Pouch batteries vary in length, and a loose one would rattle and strain its leads. This piece takes up the slack in the battery drawer of a 44 g quadcopter.

- The drawer's pocket is 36 mm long and 21 mm wide, with a front wall 8 mm high above its floor.
- Packs are 33.2 to 34.6 mm long and weigh 9.5 g. They rest against the rear wall.
- The pack's front face is 20 x 7.5 mm with bevelled edges. It is a soft pouch and must not be dented.
- The piece stays in the drawer when the pack is changed.
- The drawer sees drops from 0.3 m.

One goes in each craft, 100,000 a year.

The gap in front of the pack is 36 - 34.6 = 1.4 mm at the least and 36 - 33.2 = 2.8 mm at the most. Foam 3 mm thick touches even the shortest pack, with 0.2 mm of squeeze. The longest pack squeezes it by 1.6 mm, a little over half its thickness.

Soft foam spreads the push over the pouch. The block is 14 x 5 mm, so it bears on the flat of the front face and keeps off the bevelled edges. Its corners are rounded by 1 mm.

It is die cut from foam strip with adhesive on it, and sticks to the drawer's front wall, so it stays there when the pack comes out.

The model, in FreeCAD:

```python
"""Cell cushion."""

import FreeCAD as App
import Part
from FreeCAD import Vector

CUSHION_WIDTH = 14
CUSHION_HEIGHT = 5
CUSHION_THICK = 3
PAD_CORNER = 1


def make_cell_cushion():
    """Adhesive foam in the front of the tray, drawn at its free thickness."""
    cushion = Part.makeBox(
        CUSHION_WIDTH,
        CUSHION_HEIGHT,
        CUSHION_THICK,
        Vector(-CUSHION_WIDTH / 2, -CUSHION_HEIGHT / 2, 0),
    )
    corners = [
        e
        for e in cushion.Edges
        if abs(e.CenterOfMass.z - CUSHION_THICK / 2) < 1e-6
    ]
    return cushion.makeFillet(PAD_CORNER, corners)


result = make_cell_cushion()
Part.show(result)
```
